Design the lengthwise frame member inside each side panel of a tracked slope mower. It carries the pivots of the deck lift and stiffens the panel against the track drive.

Measure back from the front cross member's rear face, which it meets, and in from the panel's flat inner face, which it lies against. Two 12 mm pivot pins cross it at one height, 32 and 338 mm back. Its top is level with the window sill, 17 mm above the pins. A lift actuator's bracket stands on top, with its pin 233 mm back and 29 mm above the top; it pushes with 1,000 N. The track drive puts in up to 153 N m at the rear end, as bending or twist.

Room: the crank bushes begin 53 mm in from the panel, the drive motor 461 mm back, and the raised deck 65 mm below the pins. Outdoor use; 800 a year.

The member sees bending and twist together, so I take a closed section: 50 × 50 × 3 mm square tube in S235, sawn to 440 mm and welded to panel and cross member. That leaves 3 mm to the crank bushes for a washer, and 21 mm to the motor for closing the end.

The section modulus is (50⁴ − 44⁴) / (6 × 50) = 8,300 mm³. The drive's 153 N m gives 18 MPa in bending. As twist it gives 153,000 / (2 × 47² × 3) = 12 MPa in shear. The actuator adds 1,000 N × 54 mm, about 6 MPa. Stiffness and room for the welds set the size, not strength.

The pivot holes are 12.2 mm, through both walls, 8 mm above the tube's middle. They are drilled after welding, through the panel's 12.5 mm holes, because welding would pull holes drilled earlier out of line.

CAD program (build123d, mm):

```python
"""Side tube. Drawn about its middle line, with x forward from its rear end to the front cross member at x = 440, and z up.
SILL_Z, TUBE_Z, SIDE_TUBE_X and PIVOTS are places on the mower, forward and up from the ground under its middle axle."""

from build123d import *

SILL_Z = 320  # foot of the windows, top of the frame tubes
TUBE, TUBE_WALL, TUBE_R = 50, 3, 5
TUBE_Z = SILL_Z - TUBE / 2
SIDE_TUBE_X = (-115, 325)
PIVOT_HOLE = 12.2
PIVOTS = ((293, 303), (-13, 303))  # front, rear
SIDE_TUBE_HOLES = [(x - SIDE_TUBE_X[0], z - TUBE_Z) for x, z in PIVOTS]
length = SIDE_TUBE_X[1] - SIDE_TUBE_X[0]
holes = SIDE_TUBE_HOLES

with BuildPart() as tube:
    with BuildSketch(Plane.YZ):
        RectangleRounded(TUBE, TUBE, TUBE_R)
        RectangleRounded(TUBE - 2 * TUBE_WALL, TUBE - 2 * TUBE_WALL, TUBE_R - TUBE_WALL, mode=Mode.SUBTRACT)
    extrude(amount=length)
    for x, z in holes:
        with Locations((x, 0, z)):
            Cylinder(PIVOT_HOLE / 2, TUBE, rotation=(90, 0, 0), mode=Mode.SUBTRACT)

result = tube.part
```
